A moulded HDPE spray tank needs a threaded mouth on its spout, where a flat 62 mm across has a 47 mm hole through the 3 mm wall. A cap with a 56 x 3 mm thread and a flat rubber gasket (42 mm inside, 57.4 outside) closes it, and a filler basket hangs inside by a rim of 44.6 mm diameter and 1.5 mm thickness, with a body 41 mm across. It has to seal at a hand's torque against crop chemicals and must not come loose from the tank; 120 are needed a year.

Glue doesn't hold on polyethylene, but a weld does, and that needs the same material: HDPE. At 120 a year a mould would not pay, so the neck is turned and threaded from rod and then spin-welded.

A 60 mm flange, 1.5 mm thick, is the weld face and just fits the spout's flat. A 46.8 mm spigot, as long as the wall is thick, centres it in the hole while it spins.

The neck stands 18 mm high. Its thread starts above a 52 mm relief, where the tool can run out and the cap's edge finds room.

A bead on the rim, 1 mm wide and 0.8 mm high at 49 mm diameter, meets the gasket. The hand's force then acts on about 154 mm² instead of the whole rim. Inside, a 45 mm recess, 3.5 mm deep, takes the basket's rim below the bead; the 42 mm bore clears its body.

CAD program (FreeCAD, mm):

```python
"""Filler neck."""

import FreeCAD as App
import Part
from FreeCAD import Vector

TANK_WALL = 3
NECK_D = 56
NECK_H = 18
NECK_BORE, NECK_HOLE, NECK_RELIEF_D, NECK_RELIEF, NECK_FLANGE_D, NECK_FLANGE = 42, 47, 52, 6, 60, 1.5
BEAD_D = 49
BEAD_W = 1
BEAD_H = 0.8
BASKET_SEAT_D = 45
BASKET_SEAT = 3.5


def section(*points):
    """Half the section of a round piece: (radius, height) from corner to corner."""
    corners = [Vector(r, 0, z) for r, z in points]
    return Part.Face(Part.makePolygon(corners + corners[:1]))


BEAD_IN, BEAD_OUT = (BEAD_D - BEAD_W) / 2, (BEAD_D + BEAD_W) / 2
NECK_PROFILE = [(NECK_HOLE / 2 - 0.6, -TANK_WALL), (NECK_HOLE / 2 - 0.1, 0.5 - TANK_WALL), (NECK_HOLE / 2 - 0.1, 0), (NECK_FLANGE_D / 2, 0),
                (NECK_FLANGE_D / 2, NECK_FLANGE), (NECK_RELIEF_D / 2, NECK_FLANGE), (NECK_RELIEF_D / 2, NECK_RELIEF), (NECK_D / 2, NECK_RELIEF),
                (NECK_D / 2, NECK_H - BEAD_H - 1.5), (NECK_D / 2 - 1.5, NECK_H - BEAD_H), (BEAD_OUT + BEAD_H, NECK_H - BEAD_H), (BEAD_OUT, NECK_H)]
NECK_MOUTH = [(BEAD_IN, NECK_H), (BASKET_SEAT_D / 2, NECK_H - 1.5), (BASKET_SEAT_D / 2, NECK_H - BASKET_SEAT), (NECK_BORE / 2, NECK_H - BASKET_SEAT),
              (NECK_BORE / 2, -TANK_WALL)]


def make_filler_neck():
    """Spin-welded on to the spout by its flange, whose underside is z = 0. A narrow bead on the rim seals at a hand's torque."""
    half = section(*NECK_PROFILE, *NECK_MOUTH)
    return Part.makeSolid(half.revolve(Vector(0, 0, 0), Vector(0, 0, 1), 360))


result = make_filler_neck()
Part.show(result)
```
